A toothed belt turns round at the far end of a linear axis. This part carries its pulley.

- Datum: the pulley's middle, on the axis of rotation.
- Two ball bearings, bore 10 mm and 5 mm wide, sit with their outer faces 27 mm either side. Their inner rings are 12.9 mm across.
- The pulley has a 10 mm bore, is 23 mm wide and is held by one M4 set screw at its middle.
- Bearings and pulley are already in the housing when the part goes in from one side. It must then be held both ways.
- Both belt runs together pull up to 640 N.
- It turns in both directions, at up to 400 rpm.
- 240 a year.

Because everything else is in place first, the shaft has to slide through from one side. It is 9.98 mm in diameter, 0.02 mm under the bores, and retaining compound fills the play in the bearings.

A collar 12.4 mm across stops it against one inner ring without touching the outer. At the other end a circlip in a 9.6 mm groove holds it. Overall it is 59 mm long.

A flat 12 mm long at the middle gives the set screw a seat. It is also the weakest loaded section: 640 N × 49 mm / 4 = 7.8 N m, and counted as a 9.5 mm round that is about 93 MPa. C45 carries this well without hardening.

It is turned in one chucking, so both bearing seats run true to each other, then flatted and blackened.

CAD program (build123d, mm):

```python
"""Idler shaft."""

from build123d import *

SHAFT_D = 10
BEARING_Y = 27
SLIP = 0.02  # shafts slide into their inner rings, and retaining compound fills this play
STUB_D, STUB_END, FLAT, STUB_FLAT_L = 8, 50, 0.5, 14
CUT = Mode.SUBTRACT


def pad(xs, ys, zs, mode=Mode.ADD):
    with Locations((sum(xs) / 2, sum(ys) / 2, sum(zs) / 2)):
        Box(abs(xs[1] - xs[0]), abs(ys[1] - ys[0]), abs(zs[1] - zs[0]), mode=mode)


def turned(*outline):
    """Revolves an outline of (radius, z) about z."""
    with BuildSketch(Plane.XZ) as section:
        Polygon(*outline, align=None)
    revolve(section.sketch, Axis.Z)


def centred(size, middle=0):
    return middle - size / 2, middle + size / 2


CLIP_GROOVE_D, CLIP_GROOVE_W, PULLEY_FLAT_L = 9.6, 1.1, 12  # DIN 471, 10 x 1


def shaft_outline(stub):
    """From the circlip's end to the collar, along z about the pulley's middle."""
    r, end = (SHAFT_D - SLIP) / 2, BEARING_Y + 3
    nose = [(STUB_D / 2 - 0.5, STUB_END), (STUB_D / 2, STUB_END - 0.5), (STUB_D / 2, end)] if stub else []
    return [*nose, (r - 0.5, end), (r, end - 0.5), (r, -BEARING_Y), (r + 1.2, -BEARING_Y), (r + 1.2, -BEARING_Y - 2)]


stub = False

outline, r = shaft_outline(stub), SHAFT_D / 2
with BuildPart() as part:
    turned((0, outline[0][1]), *outline, (0, outline[-1][1]))
    with BuildSketch(Plane.XY.offset(BEARING_Y)):
        Circle(SHAFT_D)
        Circle(CLIP_GROOVE_D / 2, mode=CUT)
    extrude(amount=CLIP_GROOVE_W, mode=CUT)
    pad((r - FLAT, r), centred(SHAFT_D), centred(PULLEY_FLAT_L), CUT)
    if stub:
        pad((STUB_D / 2 - FLAT, r), centred(SHAFT_D), (STUB_END - STUB_FLAT_L, STUB_END), CUT)

result = part.part
```
